The motor cable of a welding positioner ends near the floor, in a panel socket for the control unit's lead. These connections need a housing against spatter and kicks. It goes behind a vertical tie plate, on top of the steel base. Zero is the middle of the tie plate, the base's top and the tie plate's rear face.

- Two M8 bolts come through the tie plate at 78 mm left and right, 31 mm up.
- The panel socket needs a 19.3 mm hole and reaches 14 mm inward. The cable gland needs 12.3 mm. Both face the rear, and their flanges are up to 23 mm across.
- An earth screw stands in the base on the middle line, 18 mm back. It must be covered.
- A separate flat roof closes the top.
- Posts limit the width to 90 mm either side.

The housing must itself be earthed through its mounting. 150 a year.

Tie plate, base and roof already close three sides, so only a rear wall and two side walls are missing. One laser-cut blank of 1.5 mm DC01 gives these with four bends, including two ears for the bolts. At 150 a year this needs no special tooling.

The box is 120 mm wide and 50 mm deep. That leaves over 30 mm behind the panel socket for bending wires, and covers the earth screw 18 mm back. The walls are 48.5 mm high, so a roof of the same sheet brings it to 50 mm.

Socket and gland sit 25 mm either side of the middle, 22 mm up, so there is 27 mm between their flanges at the least and fingers can reach the plug's ring. The ears end 86 mm from the middle, 4 mm clear of the posts. Their 9 mm holes take the M8 bolts, and their bare faces carry the earth. The tie plate is painted, so it must be bared under the ears too, and toothed washers go under the nuts.

The part in CadQuery (millimetres):

```python
"""Socket box. Back wall on z = 0, y up from the base, with two sides and their ears folded toward the tie plate, whose rear face is z = 50."""

import cadquery as cq

CLEAR = {3: 3.4, 4: 4.5, 5: 5.5, 6: 6.6, 8: 9.0, 10: 11.0, 12: 13.5}
CROSS_BOLT_X, CROSS_BOLT_H = 78, 31
COVER_T = 1.5
SOCKET_BOX_W, SOCKET_BOX_H, SOCKET_BOX_D, SOCKET_EAR, SHEET_R = 120, 50, 50, 86, 1.5
SOCKET_X, SOCKET_H, SOCKET_D, GLAND_D = 25, 22, 19, 12  # GX20 socket, M12 gland


def hat_section(wide, deep, ear, length):
    """Folded sheet: a floor on z = 0 and two walls, whose ears reach out to x = ear."""
    outer, inner, under = wide / 2, wide / 2 - COVER_T, deep - COVER_T
    sheet = (
        cq.Workplane("XZ")
        .polyline([
            (-ear, deep), (-ear, under), (-outer, under), (-outer, 0), (outer, 0), (outer, under),
            (ear, under), (ear, deep), (inner, deep), (inner, COVER_T), (-inner, COVER_T), (-inner, deep),
        ])
        .close()
        .extrude(-length)
    )
    # inside of the bends, then outside
    sheet = (
        sheet.edges("|Y")
        .filter(lambda e: abs(e.Center().x) < ear - 1 and 0.1 < e.Center().z < deep - 0.1)
        .fillet(SHEET_R)
    )
    return (
        sheet.edges("|Y")
        .filter(lambda e: abs(e.Center().x) < ear - 1 and not 0.1 < e.Center().z < deep - 0.1)
        .fillet(SHEET_R + COVER_T)
    )


SOCKET_BOX_HOLES = [(-SOCKET_X, SOCKET_H, SOCKET_D + 0.3), (SOCKET_X, SOCKET_H, GLAND_D + 0.3), (-CROSS_BOLT_X, CROSS_BOLT_H, CLEAR[8]),
                    (CROSS_BOLT_X, CROSS_BOLT_H, CLEAR[8])]

box = hat_section(SOCKET_BOX_W, SOCKET_BOX_D, SOCKET_EAR, SOCKET_BOX_H - COVER_T)
for x, y, across in SOCKET_BOX_HOLES:
    box = box.cut(cq.Workplane("XY").center(x, y).circle(across / 2).extrude(SOCKET_BOX_D))

result = box
```
